A small combat robot needs low prongs that slide under a 1.36 kg opponent and guide it onto a lifter. Measured from the floor point below the wheel axle, the root enters a body pocket 8.8 mm wide, with its rear wall 55.8 mm ahead and its roof 10.8 mm up; a 3 mm steel screw crosses the pocket 64.1 mm ahead and 6.4 mm up. The prong then passes under the notch of a sloping steel plate, whose lowest point over it is 11.6 mm up at 72.8 mm ahead, and its tip must rest on the floor between the lifter's tip at 152 mm and the outer forks' tips at 225 mm. The opponent's 13.3 N may bear anywhere along it, weapons may hit it, and eight are needed a year.

The prong has to be thin at the front, deep at the root and cheap to replace. At eight a year I print it solid in PA12, lying on its side.

It is 8.4 mm wide, which leaves 0.2 mm a side in the pocket. The tip is 175 mm ahead of the axle, so it gets under the opponent before the lifter does, and it is 0.8 mm thick. From there the top climbs to 4.6 mm, then gently to 8.1 mm, and to 10.8 mm at the root, just under the plate's notch. A 150 mm radius blends the bend at 8.1 mm.

Carried at the cross screw and the tip, the prong sees at most about 9 MPa from 13.3 N. Near mid-span that is 341 N·mm on a section 8.4 × 5.3 mm. The nylon stands about 48 MPa. A weapon can still snap it, so a single 3.3 mm cross hole holds it and a spare goes in quickly.

The model, in build123d:

```python
"""Inner fork."""

from build123d import *

PRONG_W = 8.4
PRONG_TIP_Y, PRONG_ROOT_Y, PRONG_ROOT_H = -175, -56, 10.8
PRONG_TOP, PRONG_BLEND_R = [(-73, PRONG_ROOT_H), (-89, 8.1), (-164, 4.6)], 150
PRONG_HEEL_H = 2
PRONG_SCREW = (-64.1, 6.4)
TIP_T = 0.8
FORK_HOLE_D = 3.3


def outline(points):
    """A face through the points, facing +z whichever way round they run."""
    area = sum(a[0] * b[1] - b[0] * a[1] for a, b in zip(points, [*points[1:], points[0]]))
    return Face(Wire.make_polygon(points if area > 0 else points[::-1]))


with BuildPart() as fork:
    with BuildSketch(Plane.YZ) as side:
        add(outline([(PRONG_ROOT_Y, PRONG_HEEL_H), (PRONG_ROOT_Y, PRONG_ROOT_H), *PRONG_TOP, (PRONG_TIP_Y, TIP_T), (PRONG_TIP_Y, 0)]))
        fillet(side.vertices().sort_by_distance((*PRONG_TOP[1], 0))[0], PRONG_BLEND_R)
        with Locations(PRONG_SCREW):
            Circle(FORK_HOLE_D / 2, mode=Mode.SUBTRACT)
    extrude(amount=PRONG_W / 2, both=True)

result = fork.part
```
